- Holds the outer rings of a spindle's two rear bearings in their sliding sleeve, and carries the encoder's reading head.
- Datum: rear face of the sleeve. The last bearing ring (80 outside) ends 2 inside it, in an 80 bore.
- Sleeve: 96 across, with four M3 threads on an 88 circle, 45° either side of the top and the bottom.
- Reading head: 20 g, seated 8 behind the datum, with two M3 screws at radius 42, 14° either side of the top.
- Inside turns the encoder wheel's hub, 57 across, at 14,000 rpm.
- Outside: a fixed bore of 96, in which sleeve and retainer slide by some tenths.
- The bearings' working thrust goes into the sleeve's shoulder, not into this part.
- Dry, enclosed; 300 a year.

The rings only need to be held still, since their thrust goes elsewhere. Plain C45, turned, is enough; the face that clamps is ground.

A short spigot, 79.95 across, reaches the bearing ring. It is ground 0.02 mm longer than the recess, so the four screws clamp the ring by that amount and then seat the flange. Without the allowance, the flange could seat first and leave the ring loose.

The flange is 95 across, which keeps 0.5 mm of radius free in the fixed bore while the sleeve slides. It is 8 mm thick: that places the reading head at its height and has room for its screws, which reach 4 mm into it. Because the head sits on a part that moves with the bearings, it stays in line with the wheel when the shaft grows.

A bore of 72 clears the turning hub by 7.5 mm all round and still leaves the head a flat seat.

The model, in build123d:

```python
"""Bearing retainer. Z runs rearward along the axis, with the datum, the sleeve's rear face, at Z = 534; X points to the top."""

from math import radians, tan
from typing import NamedTuple
from build123d import *

class Holes(NamedTuple):
    """Like holes round the axis, entered from the "front", the "rear" or the "rim"."""
    way: str
    r: float
    z: float
    angles: tuple
    d: float
    depth: float
    thread: tuple = ()  # diameter, pitch, depth
    bore: tuple = ()  # counterbore or spot face: diameter, depth
    aside: float = 0
    lean: float = 0  # away from the axis


def spaced(count, first=0):
    return tuple(first + k * 360 / count for k in range(count))


M3 = (3, 0.5)
SLIDE = 0.025
REAR_LAND_R = 36
CLAMP_GAP = 0.02  # the spigot is ground to the measured recess to leave this gap under the flange, which the screws close
SLEEVE_END = 534
RETAINER_END = 542
WHEEL_Z = 532
ENCODER_ANGLE = 0
RETAINER_SCREW_R, RETAINER_SCREWS = 44, spaced(4, ENCODER_ANGLE + 45)
RETAINER_HOLES = {
    "screws": Holes("rear", RETAINER_SCREW_R, RETAINER_END, RETAINER_SCREWS, 3.4, 8),
    "encoder screws": Holes("rear", 42, RETAINER_END, (ENCODER_ANGLE - 14, ENCODER_ANGLE + 14), 2.5, 10, (*M3, 6))}
RETAINER = ([(40 - SLIDE, WHEEL_Z, 0.4), (40 - SLIDE, SLEEVE_END + CLAMP_GAP), (47.5, SLEEVE_END + CLAMP_GAP, 0.3), (47.5, RETAINER_END, 0.3)],
            [(REAR_LAND_R, WHEEL_Z, 0.3), (REAR_LAND_R, RETAINER_END, 0.3)])


def places(holes, sink=0):
    """Each mouth of a pattern, with Z pointing out of the metal."""
    out = {"front": Rot(180, 0, 0), "rear": Rot(0, 0, 0), "rim": Rot(0, 90, 0)}[holes.way]
    return [Rot(0, 0, a) * Pos(holes.r, holes.aside, holes.z) * Rot(0, holes.lean, 0) * out * Pos(0, 0, -sink) for a in holes.angles]


def drill(patterns):
    """Cuts hole patterns in the part that is being built; blind holes end in the drill's point."""
    down = (Align.CENTER, Align.CENTER, Align.MAX)
    for holes in patterns.values():
        with BuildPart(mode=Mode.PRIVATE) as tool:
            Cylinder(holes.d / 2, holes.depth, align=down)
            with Locations((0, 0, -holes.depth)):
                Cone(0, holes.d / 2, holes.d / 2 * tan(radians(31)), align=down)
            for step in filter(None, (holes.thread, holes.bore)):
                Cylinder(step[0] / 2, step[-1], align=down)
        with Locations(*places(holes)):
            add(tool.part, mode=Mode.SUBTRACT)


section = RETAINER
grooves = ()
patterns = RETAINER_HOLES

points = section[0] + section[1][::-1]
with BuildPart() as part:
    with BuildSketch(Plane.XZ) as half:
        with BuildLine():
            Polyline([p[:2] for p in points], close=True)
        make_face()
        for r, z, size in (p for p in points if len(p) == 3):
            corner = half.vertices().sort_by_distance((r, z))[0]
            chamfer(corner, size) if size > 0 else fillet(corner, -size)
        for g in grooves:
            over = 0.1 if g.mouth > g.floor else -0.1
            with Locations(((g.floor + g.mouth + over) / 2, g.z + g.width / 2)):
                Rectangle(abs(g.mouth + over - g.floor), g.width, mode=Mode.SUBTRACT)
    revolve(axis=Axis.Z)
    drill(patterns or {})

result = part.part
```
